- The body of a balance's display unit. Origin: centre of the front face, z out of it, y toward the rear.
- Front: a bezel 186.6 wide lies at z -3. With a 1.5 trim along its front edge it is 136 deep in the middle; front and rear edges are arcs of radius 370. The touch module behind it, 165 x 100 and centred on y -1.7, reaches -7.5, and its socket -12 at x 26 to 34, y 34 to 39.
- Board: 219 x 38, underside at -10.2, M3 screws at (±86.5, ±13).
- Two side keys turn on 3 mm trunnions at x ±87, z -7.5, from 41 to 45.5 either side of y = 0. They go in from the front. Their 6 mm guide posts at (±104, ±32) run through to washers at -13, with 8 mm springs seated at -8. The keys enclose the ends out to x ±116, with walls 1.8 thick.
- Stand: flat at z -20, M3 screws from behind at (±60, 40) and (±60, 2), cable through a 16 mm hole at (-32, 38). Its front edge is at y -20.
- Load: 20 N on the front edge, at y -68.
- 3,000 a year; white.

Many seats at different depths, all facing front or back, suit a die casting in aluminium A380. Floors are 2 mm and walls 2 to 3 mm, with 3 to 4° of draft.

The outer band reaches back to -13, with its floor at -11. The module's socket reaches -12, so the middle drops into a tub whose floor is at -18. Its back is the flat that lies on the stand.

Bosses rise to each seat. Board and stand screws get M3 threads, and the key posts 6.8 mm holes, machined after casting. The key bearings are U-shaped slots open to the front, so the trunnions drop in and the bezel can close them. The outer ends of the four bearing ribs are stepped, to lie inside the walls: at x ±90 below z -12, and at about x ±92 above it. A straight end from x ±91.3 at the foot would stand up to 0.26 mm proud of the tub's sides at z -18, an undercut that would lock in the die, and above z -8 it would leave a notch up to 0.4 mm wide beside the wall.

The 20 N acts 48 mm ahead of the stand's edge. Even if the rear screws took it all, each would hold 20 × 48 / 60 / 2 = 8 N. The cable hole is 19 mm, flared. The white paint is masked at the machined places.

CAD program (build123d, mm):

```python
"""Display shell."""

from functools import cache
from math import radians, sqrt, tan
from build123d import *

UP = (0, 0, 1)
DOWN = (0, 0, -1)
CUT = Mode.SUBTRACT
PITCH = {2: 0.4, 2.5: 0.45, 3: 0.5, 4: 0.7, 6: 1}
CAST_R = 0.6  # floor corners of die castings


def pair(x, *rest):
    return [(x, *rest), (-x, *rest)]


def level(places, z):
    return [(*p[:2], z) for p in places]


FACE_W = 232
FACE_D = 136
FACE_R = 370
BEZEL_W = 186.6
BEZEL_T = 3
KEY_SKIRT = 2.6
BAND_H = 13
TUB_H = 20
TUB_INSET = 8
KEY_X = 104
KEY_GUIDE_Y = 32
SEAT_Z = -8
KEY_AXIS_X, KEY_AXIS_Z, KEY_ARM_Y, TRUNNION_D, BEARING_Y = 87, -7.5, 41, 3, (42.5, 45)  # each key is hinged under the bezel, so that all its face works
KEY_BOARD_D = 38
KEY_BOARD_Z = -10.2
KEY_BOARD_SCREWS = [*pair(86.5, 13), *pair(86.5, -13)]
SHELL_SCREWS, SHELL_CABLE = [*pair(60, 40), *pair(60, 2)], (-32, 38)
KEY_GUIDES = [*pair(KEY_X, KEY_GUIDE_Y), *pair(KEY_X, -KEY_GUIDE_Y)]


class Holes:
    """Machined holes: kind is drill, ream or tap."""
    def __init__(self, kind, d, depth, at, along=DOWN, blind=False, sink=0):
        self.kind, self.d, self.depth, self.at = kind, d, depth, at
        self.along, self.blind, self.sink = along, blind, sink


def bore(groups):
    for h in groups:
        with Locations(*[Plane(p, z_dir=-Vector(h.along)) for p in h.at]):
            top = (Align.CENTER, Align.CENTER, Align.MAX)
            Cylinder(h.d / 2, h.depth, align=top, mode=CUT)
            if h.kind == "tap" and h.blind:
                Cylinder((h.d - PITCH[h.d]) / 2, h.depth + 2 * PITCH[h.d], align=top, mode=CUT)
            if h.sink:
                Cone(h.d / 2, h.sink / 2, (h.sink - h.d) / 2, align=top, mode=CUT)


def outline(points):
    """A polygon in the open sketch; a third number rounds that corner."""
    with BuildLine() as line:
        FilletPolyline(*[p[:2] for p in points], radius=[p[2] if len(p) > 2 else 0 for p in points], close=True)
    return make_face(line.edges())


def layer(sketch, z0, z1, draft=0, mode=Mode.ADD):
    """A sketch drawn from z0 to z1, narrowing by the draft."""
    solid = extrude(sketch, abs(z1 - z0), dir=UP, taper=draft, mode=Mode.PRIVATE)
    add(Pos(0, 0, z0) * (solid if z1 > z0 else solid.mirror(Plane.XY)), mode=mode)


def polygon(points):
    with BuildSketch(mode=Mode.PRIVATE) as drawn:
        outline(points)
    return drawn.sketch


def pad(x0, x1, y0, y1, z0, z1, draft=1, r=0, mode=Mode.ADD):
    layer(polygon([(x0, y0, r), (x1, y0, r), (x1, y1, r), (x0, y1, r)]), z0, z1, draft, mode)


def posts(places, d, z0, z1, draft=0, mode=Mode.ADD):
    """Round bosses or holes, d across at z1 and widening toward z0."""
    for x, y, *_ in places:
        axis, length = Plane((x, y, z0), z_dir=(0, 0, z1 - z0)), abs(z1 - z0)
        add(Solid.make_cone(d / 2 + length * tan(radians(draft)), d / 2, length, axis) if draft else Solid.make_cylinder(d / 2, length, axis), mode=mode)


def floor_at(builder, z):
    """The largest level face at z."""
    return max(builder.faces().filter_by(Plane.XY).filter_by_position(Axis.Z, z - 0.01, z + 0.01), key=lambda f: f.area)


def profile(points, plane, start, end, mode=Mode.ADD):
    """An outline drawn out along its plane's normal."""
    with BuildSketch(plane.offset(start)) as section:
        outline(points)
    extrude(section.sketch, end - start, dir=plane.z_dir, mode=mode)


def along_y(points, y0, y1, mode=Mode.ADD):
    profile(points, Plane.XZ, -y1, -y0, mode)


def face_band(inset, x0, x1, front=0, r=0):
    """The stretch of the display's outline from x0 to x1; r rounds its outer corners."""
    edge = lambda x, less: FACE_D / 2 - FACE_R + sqrt((FACE_R - less) ** 2 - x * x)
    with BuildSketch(mode=Mode.PRIVATE) as band:
        with BuildLine():
            near = ThreePointArc(*[(x, -edge(x, inset + front)) for x in (x0, (x0 + x1) / 2, x1)])
            rear = ThreePointArc(*[(x, edge(x, inset)) for x in (x1, (x0 + x1) / 2, x0)])
            Line(near @ 1, rear @ 0)
            Line(rear @ 1, near @ 0)
        make_face()
        if r:
            fillet([v for v in band.vertices() if abs(v.X) > x1 - 0.01], r)
    return band.sketch


SHELL_HOLES = [Holes("tap", 3, 5.2, level(KEY_BOARD_SCREWS, KEY_BOARD_Z), blind=True),
               Holes("tap", 3, 7, level(SHELL_SCREWS, 7 - TUB_H)),
               Holes("drill", 6.8, BAND_H + SEAT_Z, level(KEY_GUIDES, SEAT_Z))]
KEY_CORNERS = [(sx, sy) for sx in (1, -1) for sy in (1, -1)]


@cache
def shell_casting():
    half, wing, floor = BEZEL_W / 2, FACE_W / 2 - KEY_SKIRT, 2 - BAND_H
    with BuildPart() as shell:
        layer(face_band(0, -half, half), -BEZEL_T, -BAND_H, 3)
        layer(face_band(KEY_SKIRT, -wing, wing, r=4.4), -BEZEL_T, -BAND_H, 3)
        layer(face_band(TUB_INSET, 2 - half, half - 2, r=4), -BAND_H, -TUB_H, 3)
        layer(face_band(3, 2.2 - half, half - 2.2, r=2), -BEZEL_T, floor, 3.5, CUT)
        layer(face_band(TUB_INSET + 2.2, 4.2 - half, half - 4.2, r=2), floor, 2 - TUB_H, 4, CUT)
        for turn in (0, 180):
            layer(Rot(0, 0, turn) * face_band(4.6, half, wing - 2, r=2.4), -BEZEL_T, floor, 3.5, CUT)
        pad(-KEY_X, KEY_X, -KEY_BOARD_D / 2 - 1.5, KEY_BOARD_D / 2 + 1.5, -BEZEL_T, floor, 3.5, mode=CUT)
        posts(KEY_BOARD_SCREWS, 7, 2 - TUB_H, KEY_BOARD_Z, 3)
        posts(SHELL_SCREWS, 7, 2 - TUB_H, 7 - TUB_H, 3)
        posts(KEY_GUIDES, 10, floor, SEAT_Z, 3)
        fillet(floor_at(shell, 2 - TUB_H).edges() + floor_at(shell, floor).outer_wire().edges(), CAST_R)
        for sx, sy in KEY_CORNERS:  # a gap for each arm of a key, and a rib with its bearing
            x, (y0, y1), r = sx * KEY_AXIS_X, sorted(sy * y for y in BEARING_Y), TRUNNION_D / 2 + 0.1
            pad(*sorted((sx * (half - 4), sx * (half + 2))), *sorted((sy * (KEY_ARM_Y - 2.5), sy * (KEY_ARM_Y + 1.7))), -BEZEL_T, floor + 0.8, 3.5, mode=CUT)
            with BuildPart() as rib:  # its outer end is stepped, to lie inside the tub's wall below and the band's above
                pad(*sorted((sx * (KEY_AXIS_X - 4.3), sx * (half - 1))), y0 - 0.7, y1 + 0.7, 2 - TUB_H, -BEZEL_T - 1.5, 3)
                pad(*sorted((sx * (half - 3.3), sx * half)), y0 - 1, y1 + 1, -TUB_H, 1 - BAND_H, 0, mode=CUT)
            along_y([(x - r - 0.3, -BEZEL_T), (x - r + 0.05, KEY_AXIS_Z - r, r - 0.1), (x + r - 0.05, KEY_AXIS_Z - r, r - 0.1), (x + r + 0.3, -BEZEL_T)], y0 - 1, y1 + 1, CUT)
        posts([SHELL_CABLE], 19, 2 - TUB_H, -TUB_H, 7, CUT)  # the stand's narrower hole keeps the cable off this edge
    return shell.part


with BuildPart() as shell:
    add(shell_casting())
    bore(SHELL_HOLES)

result = shell.part
```
